Seal the joint where dirty air enters a removable dust box. The robot's suction is only about 0.5 kPa, so leaks matter.

Datum: centre of the box's inlet.

- Box side: a flat plastic wall with an opening 90 wide and 14 high, corners rounded by 2. Your part stays on this wall.
- Robot side: a parallel wall, 1.9 away when the box is latched, but 2.1 below the duct mouth. Its duct mouth is 89 to 92 wide, and reaches 7.5 below the datum and 8 above.
- The box is pushed up into its bay from below, so the two walls slide past each other each time. The edge of the bay is bevelled; the upper and lower edges of the duct mouth are square.

Two hand-worked latches hold the box, so keep the thrust near 5 N. Dust, hair, and emptying after most runs. 60,000 a year.

A gap of 1.9 that varies with two mouldings calls for something soft and much thicker than its tolerance. I take self-adhesive polyurethane foam 3 mm thick. Closed, it is squeezed by a little over a third, and by 30% below the mouth, which seals even if the gap grows by half a millimetre.

The frame's opening is 90 x 14 with 2 mm corners, the same as the inlet, so no ledge collects fluff. The band is 5 wide all round, making it 100 x 24 outside. The duct mouth opposite is up to 1 mm larger on each side, and the band still covers its edge by about 4.

Its area is 100 × 24 − 90 × 14 = 1,140 mm², less 39 for the rounded corners. Some 150 of that faces the open mouth, so about 950 mm² is squeezed. Of this, 320 lies over the two bevels that I ask for below, where the squeeze averages 40% of what it is elsewhere; it counts as 130, and the whole as 760. For 5 N the foam may push back with 6.6 kPa, so it has to be a soft grade. That also lets it slide past the bay's edge.

The duct mouth's square edges are a weak spot. On the way in, the upper band springs out into the mouth and meets its upper edge with 1.1 mm of foam; on the way out it meets the lower edge with 0.7 mm. There it can catch, fold or peel. So I ask the tub's designer for a bevel 1.5 deep and 2 high on the upper edge, and the roller guard's designer for one 1.1 deep and 1.5 high on the lower edge, which is the top of the guard's ramp. Each is 0.4 deeper than the foam that meets it, because the box has up to that much play toward the duct as it slides. The ramp is only 1 thick at its top, and has to become 1.7 there to keep 0.6 behind the bevel. The band still reaches 2 beyond the upper bevel and 3 beyond the lower.

It is die cut, and the adhesive holds it to the box.

The model, in CadQuery:

```python
"""Inlet gasket. z = 0 lies on the box's wall and y is up; the inlet's centre, the brief's datum, is at x = 0, y = 27.5."""

import cadquery as cq

INLET = (-45, 45, 20.5, 34.5)
GASKET_W = 5
GASKET_T = 3


def rounded_box(span, height, r, grow=0):
    """A plate over the rectangle (x0, x1, y0, y1) with round corners, grown all round."""
    x0, x1, y0, y1 = span
    return (
        cq.Workplane("XY")
        .center((x0 + x1) / 2, (y0 + y1) / 2)
        .rect(x1 - x0 + 2 * grow, y1 - y0 + 2 * grow)
        .extrude(height)
        .edges("|Z")
        .fillet(r + grow)
    )


frame = rounded_box(INLET, GASKET_T, r=2, grow=GASKET_W).cut(rounded_box(INLET, GASKET_T, r=2))

result = frame
```
